A tracked field robot of 200 kg needs its right hull wall, ten a year, which carries that side's track and closes the body's overhang from below while letting in air for the batteries. Measured from the ground in the middle of the machine (x left, y back, z up, mm), its inner face is at x −282 and it is welded to a pan with its front at y −355, upright to z 310 and then sloping back 28° to a floor at z 100, and its rear at y 420 with a 35 bevel. It takes two 30 round beams at y −190 and −60, z 180; a drive housing with a 62 spigot at (y 350, z 202) and four M8 on a 78 circle; M8 motor mounts at y 294 and 406, z 283.4 and 335.4; M6 fender screws at y −320, 0 and 320, z 335; and an electronics tray at z 388 with M6 at x −305, y −270 and −85, under a cover whose skirt hangs at x −403 from y −185 to 374, slants in to x −313 at y −358 and x −359 at y 448, and has a side panel from y −139 to 339 whose flange turns in at z 384 and whose inner ledge rests at z 388 from y −50 to 250, with 1,000 N of weight and a 1,520 N chain pull.

Wall and overhang floor are one 3 mm S235 sheet with a single fold, laser-cut, welded into the hull and powder coated with it. The fold turns a sill outward at z 388. It stiffens the wall's top edge, carries the tray and ends 2 mm short of the skirt along the side, so air enters through a gap that faces the ground and rain can't fall into it. Along the side panel the air first passes a 1 mm slit, between the sill and the panel's flange below it. From y −50 to 250 the panel's ledge lies on the sill and covers the gap, so there air gets in only before and behind it.

The beams pass through 30.4 mm holes and are welded there, which takes the track's load straight into the wall. The drive housing centres in a 62.4 mm hole, and its screws and the motor mounts' have 9 mm holes for M8. The chain pulls between that housing and the motor mounts, so its 1,520 N stays within this one sheet. It runs 33 mm inside the sheet's middle, though, and so also bends it with 1,520 × 0.033 = 50 N m. With the housing below and the fold above to hold it, the 134 mm of sheet at the mounts takes roughly half of that each way: 25,000 / (134 × 3² / 6) = 124 N/mm², against the 235 at which S235 yields.

Fender and tray screws go into pressed-in M6 nuts in 8.7 mm holes, since 3 mm of sheet holds too little thread and the far side is hard to reach once the hull is closed.

The part in CadQuery (millimetres):

```python
"""Hull side right."""

import math
import cadquery as cq

SIDES = (1, -1)  # left, right
CLEAR = {3: 3.4, 4: 4.5, 5: 5.5, 6: 6.6, 8: 9, 10: 11, 12: 13}
CLINCH = {4: 5.4, 5: 6.4, 6: 8.7}
EDGE = 0.3
BROKEN_FROM = 15  # on the large outside sheets, cut edges longer than this are drawn as they are brushed, broken by EDGE
HULL_T, HULL_X, HULL_TOP = 3, 285, 385
HULL_FRONT, NOSE_Z, UNDERCUT = -355, 310, 28
HULL_FLOOR, HULL_REAR, HULL_HEEL = 100, 420, 35
HULL_IN = HULL_X - HULL_T
SILL_Z = HULL_TOP + HULL_T
BEAM_D, BEAM_YS, BEAM_Z = 30, (-190, -60), 180
SHELL_X = 403
SHELL_FRONT_X = 313
CREST_Y = -185
SHELL_CORNER_Y, SHELL_REAR, SHELL_REAR_X = 374, 448, 359
FENDER_WALL_YS, FENDER_WALL_Z = (-320, 0, 320), 335
DRIVE_Y = 350
DRIVE_Z = 202
CARTRIDGE_PCD = 78
SPIGOT_D = 62
CHAIN_CENTRES = 101.4
MOTOR_Z = DRIVE_Z + CHAIN_CENTRES
BAR_Y = 56
BAR_SCREW_ZS = (-20, 32)
TRAY_SCREW_X = 305
TRAY_SCREW_YS = (-270, -85)


def circle_of(diameter, angles=(45, 135, 225, 315)):
    return [(diameter / 2 * math.cos(math.radians(a)), diameter / 2 * math.sin(math.radians(a))) for a in angles]


def hull_profile():
    """The hull's side view from the nose to the heel."""
    lean = math.radians(UNDERCUT)
    return [
        (HULL_FRONT, NOSE_Z),
        (HULL_FRONT + (NOSE_Z - HULL_FLOOR) * math.tan(lean), HULL_FLOOR),
        (HULL_REAR - HULL_HEEL, HULL_FLOOR),
        (HULL_REAR, HULL_FLOOR + HULL_HEEL),
    ]


BAR_SCREWS = [(DRIVE_Y + k * BAR_Y, MOTOR_Z + z) for k in SIDES for z in BAR_SCREW_ZS]


def hull_side(edge):
    """The left wall, with the sill that closes the shell's overhang. The 2 mm gap to the shell's skirt opens downward, and lets air in for the batteries."""
    rim = SHELL_X - 2
    inner, outer = HULL_T, 2 * HULL_T  # radii of the bend
    bend_x, bend_z = HULL_IN + outer, SILL_Z - outer

    wall = (
        cq.Workplane("YZ", origin=(HULL_IN, 0, 0))
        .polyline([(HULL_FRONT, bend_z), *hull_profile(), (HULL_REAR, bend_z)])
        .close()
        .extrude(HULL_T)
        .faces("<X or >X")
        .edges("not >Z")
        .chamfer(edge)
    )

    sill = (
        cq.Workplane("XY", origin=(0, 0, HULL_TOP))
        .polyline([
            (bend_x, HULL_FRONT),
            (SHELL_FRONT_X - 1, HULL_FRONT),
            (rim, CREST_Y + 1),
            (rim, SHELL_CORNER_Y - 1),
            (SHELL_REAR_X - 1, SHELL_REAR - 2),
            (HULL_X + 6, SHELL_REAR - 2),
            (HULL_X + 6, HULL_REAR),
            (bend_x, HULL_REAR),
        ])
        .close()
        .extrude(HULL_T)
        .faces("<Z or >Z")
        .edges("not <X")
        .filter(lambda e: e.Length() > BROKEN_FROM)
        .chamfer(edge)
    )

    s = math.sqrt(0.5)
    bend = (
        cq.Workplane("XZ", origin=(bend_x, HULL_REAR, bend_z))
        .moveTo(-outer, 0)
        .threePointArc((-outer * s, outer * s), (0, outer))
        .lineTo(0, inner)
        .threePointArc((-inner * s, inner * s), (-inner, 0))
        .close()
        .extrude(HULL_REAR - HULL_FRONT)
    )

    return (
        wall.union(bend)
        .union(sill)
        .copyWorkplane(cq.Workplane("YZ", origin=(HULL_X, 0, 0)))
        .pushPoints([(y, BEAM_Z) for y in BEAM_YS])
        .hole(BEAM_D + 0.4, HULL_T)
        .pushPoints([(DRIVE_Y, DRIVE_Z)])
        .hole(SPIGOT_D + 0.4, HULL_T)
        .pushPoints([(DRIVE_Y + y, DRIVE_Z + z) for y, z in circle_of(CARTRIDGE_PCD)])
        .hole(CLEAR[8], HULL_T)
        .pushPoints([(y, FENDER_WALL_Z) for y in FENDER_WALL_YS])
        .hole(CLINCH[6], HULL_T)
        .pushPoints(BAR_SCREWS)
        .hole(CLEAR[8], HULL_T)
        .copyWorkplane(cq.Workplane("XY", origin=(0, 0, SILL_Z)))
        .pushPoints([(TRAY_SCREW_X, y) for y in TRAY_SCREW_YS])
        .hole(CLINCH[6], HULL_T)
    )


result = hull_side(EDGE).mirror("YZ")
```
